A round cooking grate hangs on three chains, and each chain clips to an eye on the rim. Design the eye; at three per grate we need 9,000 a year.

Datum is the rim's top edge. The rim is a hoop of stainless 304, 3 mm thick and 709 mm in mean diameter, and the eye is fixed on that edge for good. The clip is a snap hook of 4 mm wire whose gate opens by 5 mm, so the eye has to pass that gap. It must leave the hook room to turn freely.

The chain pulls with 140 N, leaning 37 degrees from upright toward the grate's centre. The eye sits over the fire, gets greasy and is scrubbed, so no crevice or coating is wanted near the food.

Wire suits this: 304 rod, bent cold on a wire former and TIG welded to the rim, with no mixed metals. At 4.5 mm it is about the thickest that passes the 5 mm gate.

The eye is an arch with two straight feet, each 8 mm long, that lie along the rim's edge and give the weld its length. Overall it is 45 mm long. Over that length the rim curves away by only 0.7 mm, so straight feet still cover its edge.

The sides rise at 65 degrees and leave 15 mm clear under the crown for the 4 mm hook. The chain's inward pull of about 84 N bends the two sides over: 84 N x 15 mm shared by two wires is about 70 MPa. All bends share one centreline radius of 6 mm, so one tool makes them. The finished grate is passivated.

The part in CadQuery (millimetres):

```python
"""Grate eye. y points up; the origin is midway between the feet on their centreline, 2.25 mm above the rim's top edge."""

from math import cos, radians, sin
import cadquery as cq

ARCH_D, ARCH_BEND, ARCH_SLOPE, ARCH_SIDE, ARCH_FOOT = 4.5, 6, 65, 9, 8  # the hanging eyes, whose wire passes a small snap hook's gate
ARCH_X = 2 * ARCH_BEND * sin(radians(ARCH_SLOPE)) + ARCH_SIDE * cos(radians(ARCH_SLOPE)) + ARCH_FOOT  # middle to the end of a foot

# run and rise of a foot's bend, and of the straight side after it
bend_x, bend_y = ARCH_BEND * sin(radians(ARCH_SLOPE)), ARCH_BEND * (1 - cos(radians(ARCH_SLOPE)))
side_x, side_y = ARCH_SIDE * cos(radians(ARCH_SLOPE)), ARCH_SIDE * sin(radians(ARCH_SLOPE))

wire = (
    cq.Workplane("XY")
    .moveTo(-ARCH_X, 0)
    .line(ARCH_FOOT, 0)
    .tangentArcPoint((bend_x, bend_y))
    .line(side_x, side_y)
    .tangentArcPoint((2 * bend_x, 0))
    .line(side_x, -side_y)
    .tangentArcPoint((bend_x, -bend_y))
    .line(ARCH_FOOT, 0)
)

eye = cq.Workplane("YZ", origin=(-ARCH_X, 0, 0)).circle(ARCH_D / 2).sweep(wire)

result = eye
```
